- A ring that does two jobs in the turntable of a floating instrument: it holds down a bearing's outer ring, and a rotating rubber lip runs on it.
- Datum: a flat aluminium land. The bearing's outer ring, 367.3 to 374.65 mm in diameter, stands 0.3 mm above it.
- The land has twelve M4 threads on a 391 mm circle, and an open groove with a 378 x 2 O-ring to be covered.
- The lip runs at about 375 mm diameter and up to 0.8 m/s. Its seal needs about 8 mm between this part and a deck whose underside is 12.65 mm above the land.
- Turning parts inside reach 363 mm; washers outside begin at 410 mm.
- Lifting the top pulls the bearing upward with up to 130 N.
- Silty water lies around it. Five a year.

The lip needs a hard, smooth face that doesn't rust, so this is a 304 ring. It is laser-cut from 4.76 mm plate and ground on both faces to 4.5. That leaves 12.65 - 0.3 - 4.5 = 7.85 mm for the seal, and lifts the running face 4.8 mm above the land, where silt collects last.

The bore is 366 mm. It covers the bearing ring's whole face and stays 1.5 mm clear of the turning ring inside. The outside is 402 mm, which covers the O-ring's groove and the screws, and stops 4 mm short of the washers.

Because the bearing stands 0.3 mm proud, the twelve screws pull the track onto the bearing before the land, so the ring is really clamped. The screw heads begin about 4 mm outside the lip. Grinding comes after cutting and drilling, so no burr or heat mark is left under the rubber.

CAD program (build123d, mm):

```python
"""Seal track. Clamps the bearing's outer ring down. The seal's greased lip runs on its ground top. z = 0 is its underside, which lies on the bearing's ring, 0.3 above the land."""

import math
from build123d import *

CLEAR = {2: 2.4, 3: 3.4, 4: 4.5, 5: 5.5}  # clearance holes, ISO 273 medium


def polar(radius, angle):
    return radius * math.cos(math.radians(angle)), radius * math.sin(math.radians(angle))


def bolt_circle(radius, count, start=0):
    return [polar(radius, start + 360 * k / count) for k in range(count)]


TRACK_D = 402
TRACK_BORE = 366
TRACK_T = 4.5
TRACK_SCREWS = bolt_circle(195.5, 12)


def annulus(outside, bore, holes=(), hole=0):
    with BuildSketch() as ring:
        Circle(outside / 2)
        Circle(bore / 2, mode=Mode.SUBTRACT)
        if holes:
            with Locations(*holes):
                Circle(hole / 2, mode=Mode.SUBTRACT)
    return ring.sketch


with BuildPart() as track:
    extrude(annulus(TRACK_D, TRACK_BORE, TRACK_SCREWS, CLEAR[4]), TRACK_T)

result = track.part
```
